This piece closes the lower end of the cylinder that tilts an operating table lengthwise, and joins it to its pivot.

Interfaces, from the barrel's end face, with plus going into the barrel:
- Barrel: 45 mm bore, 55 mm outside, welded to this piece all round.
- Oil port: 12 mm hole in the barrel's wall, centred at +9 mm. It must stay open.
- Piston: must stop at +12 mm.
- Rod end: M16, pivot at −64 mm; its thread runs from 30 to 66 mm from the pivot.

Loads at the holding valve's 230 bar: 37 kN push and 28 kN pull. The end must be oil-tight.

Quantity: 300 a year.

Everything here is round and on one axis, so it is turned and tapped from S355 bar, which welds well to the barrel. It is blackened with it afterwards.

The body is 55 mm across, flush with the barrel, and 34 mm long, which puts its outer face where the rod end's thread begins. A 44.8 mm spigot centres it in the bore for welding. The spigot is only 3 mm long and so ends at the edge of the port.

From there a 28 mm nose runs on to +12 mm and stops the piston. It leaves a ring 8.5 mm wide round it, through which oil reaches the port.

The M16 hole is 42 mm deep, for the rod end's 36 mm of thread. It runs into the nose and leaves a 4 mm floor. At 230 bar that floor sees 0.75 × 23 × 8²/4² = 69 MPa, so the hole can stay blind and needs no seal. Its bottom must be cut flat, though: the 118° point of the 14 mm tapping drill is 4.2 mm long, and would break through the floor if the drill went to 42 mm at its full diameter. So the drill stops with its tip at 42 mm, and a 14 mm end mill squares the bottom at that depth before tapping.

The model, in build123d:

```python
"""Pitch cylinder base. z = 0 is its outer face, and z runs into the barrel, whose end face lies at z = 34."""

from collections import namedtuple
from math import acos, sin, tan
from build123d import *

Z = Vector(0, 0, 1)
STAGE_STROKE = 250
CAP_T = 15
BORE = 40
PITCH_BORE = 45
BARREL_WALL = 5
BASE_FLANGE = 16
BASE_NOSE = 12
EYE_BASE = 34
EYE_SHANK = 36
Ram = namedtuple("Ram", "bore stroke base neck proud")  # base: its length outside the barrel; neck: the plate that its gland passes; proud: the closed rod beyond the gland
RAMS = {"short": Ram(BORE, 112, EYE_BASE, 0, 1), "pitch": Ram(PITCH_BORE, 118, EYE_BASE, 0, 1), "lift": Ram(BORE, STAGE_STROKE, BASE_FLANGE, CAP_T, 4),
        "lower lift": Ram(BORE, STAGE_STROKE, BASE_FLANGE, 0, 22.5)}


def closed_face(runs):
    """A face from runs of one point or of three (an arc), joined by straight lines."""
    edges = []
    for run, following in zip(runs, runs[1:] + runs[:1]):
        if len(run) == 3:
            edges.append(Edge.make_three_point_arc(*run))
        if (run[-1] - following[0]).length > 1e-6:
            edges.append(Edge.make_line(run[-1], following[0]))
    face = Face(Wire(edges))
    return face if face.normal_at().Z > 0 else -face


def outline(corners):
    """A face through corners (u, v), or (u, v, radius) where the corner is rounded."""
    points, runs = [Vector(c[0], c[1]) for c in corners], []
    for k, (corner, here) in enumerate(zip(corners, points)):
        back, ahead = (points[k - 1] - here).normalized(), (points[(k + 1) % len(points)] - here).normalized()
        radius, half = corner[2] if len(corner) > 2 else 0, acos(max(-1, min(1, back.dot(ahead)))) / 2
        runs.append([here + back * (radius / tan(half)), here + (back + ahead).normalized() * (radius / sin(half) - radius), here + ahead * (radius / tan(half))] if radius else [here])
    return closed_face(runs)


def turned(profile, plane=Plane.XY, mode=Mode.ADD):
    """Revolves corners (radius, height) about the plane's normal."""
    revolve(plane * (Plane.XZ * outline(profile)), Axis(plane.origin, plane.z_dir), mode=mode)


def drill(points, along, diameter, depth, sink=0):
    """Holes from the points; sink is the diameter of a 90 degree countersink. A hole at a thread's size is tapped."""
    radius = diameter / 2
    mouth = [(sink / 2, 0), (radius, sink / 2 - radius)] if sink else [(radius, 0)]
    for point in points:
        turned([(0, 0), *mouth, (radius, depth), (0, depth)], Plane(origin=point, z_dir=along), Mode.SUBTRACT)


kind = "pitch"

bore, flange = RAMS[kind].bore / 2, RAMS[kind].base
outside, end = bore + BARREL_WALL, flange + BASE_NOSE
with BuildPart() as part:
    turned([(0, 0), (outside - 1, 0), (outside, 1), (outside, flange), (bore - 0.1, flange), (bore - 0.1, flange + 2.5), (bore - 0.6, flange + 3), (14, flange + 3), (14, end - 0.5), (13.5, end), (0, end)])
    drill([(0, 0, 0)], Z, 16, EYE_SHANK + 6 if flange == EYE_BASE else 22)

result = part.part
```
